Dust must stay out of an actuator where its 55 mm chromed rod leaves the cylinder. This piece closes the cylinder's upper sleeve and carries a wiper, 63 mm outside and 7 mm wide, flush with its outer end. The sleeve is 110 mm outside, with a bore of 96 mm that is 41.5 mm deep from its end face. Four M8 countersunk screws come in radially through the sleeve's wall, two at 31 mm and two at 13 mm below that face. The two at each depth are opposite each other; looking onto that face, the outer two are turned 60° clockwise from the inner two. A bronze bush further in guides the rod, so only the wiper's drag acts here, while the rod moves at up to 500 mm/s. 120 a year.

With the rod guided elsewhere, this ring carries almost nothing, so I turn it from 6061-T6 and leave it bare. Its bore is 56 mm, which keeps the aluminium 0.5 mm away from the rod all round.

The body is 95.95 mm across, a close fit that centres the wiper. It is 41 mm long, 0.5 mm less than the sleeve's bore, so the 3 mm flange seats on the sleeve's end and not on the bottom. The flange is 109 mm across, just inside the sleeve's edge.

The wiper presses into a 63 mm seat, 7 mm deep, at the outer end. Between bore and outside there are 20 mm of metal, enough for blind M8 threads 12 mm deep that don't break through toward the rod. They are tapped in a jig to match the sleeve's holes.

CAD program (OpenSCAD, mm):

```openscad
// Gland ring. z = 0 is its inner end, and the sleeve's end face lies at z = 41.
//
// GLAND_SCREWS holds [angle, place along the sleeve], counted from the sleeve's inner end; the ring starts at 134 there.

$fn = 192;
eps = 0.01;

LEAD_IN = 0.8;
PITCH = 1.25;  // M8, ISO coarse
SLEEVE_D = 110;
SLEEVE_L = 178;
ROD_D = 55;
BUSH_Z = 69;
BUSH_L = 64;
GLAND_D = 96;
GLAND_FLANGE = 3;
WIPER_D = 63;
WIPER_W = 7;
GLAND_Z = BUSH_Z + BUSH_L + 1;
GLAND_L = SLEEVE_L - GLAND_Z;
GLAND_OUT = [
    [GLAND_D - 0.05, 0, 1],
    [GLAND_D - 0.05, GLAND_L - GLAND_FLANGE],
    [SLEEVE_D - 1, GLAND_L - GLAND_FLANGE],
    [SLEEVE_D - 1, GLAND_L, 1.5]
];
GLAND_IN = [
    [ROD_D + 1, 0, LEAD_IN],
    [ROD_D + 1, GLAND_L - WIPER_W],
    [WIPER_D, GLAND_L - WIPER_W],
    [WIPER_D, GLAND_L, 0.5]
];
GLAND_SCREWS = [[120, 144], [300, 144], [60, 162], [240, 162]];
GLAND_SCREW_TAP = 12;

// The closed half section of a turned piece, as [radius, z]. Both lists hold
// [diameter, z] from the low end up; a third number chamfers that corner.
function contour(outside, inside) =
    let (
        corners = concat(outside, [for (k = [len(inside) - 1 : -1 : 0]) inside[k]]),
        n = len(corners),
        points = [for (c = corners) [c[0] / 2, c[1]]]
    )
    [
        for (k = [0 : n - 1])
            let (
                here = points[k],
                size = len(corners[k]) > 2 ? corners[k][2] : 0,
                beside = [points[(k + n - 1) % n], points[(k + 1) % n]]
            )
            each size > 0
                ? [for (other = beside) here + (other - here) / norm(other - here) * size]
                : [here]
    ];

// Places on a round piece, with z pointing outward.
module radial(spots, radius, shift = 0) {
    for (spot = spots)
        rotate([0, 0, spot[0]])
            translate([radius, 0, spot[1] + shift])
                rotate([0, 90, 0])
                    children();
}

// A blind tapped hole below z = 0, with its core drilled three pitches deeper.
module tapped(d, depth, pitch) {
    core_d = round((d - pitch + 0.01) * 10) / 10;
    core_depth = depth + 3 * pitch;
    translate([0, 0, -depth])
        cylinder(d = d, h = depth + eps);
    translate([0, 0, -core_depth])
        cylinder(d = core_d, h = core_depth);
}

difference() {
    rotate_extrude()
        polygon(contour(GLAND_OUT, GLAND_IN));
    radial(GLAND_SCREWS, GLAND_D / 2, -GLAND_Z)
        tapped(8, GLAND_SCREW_TAP, PITCH);
}
```
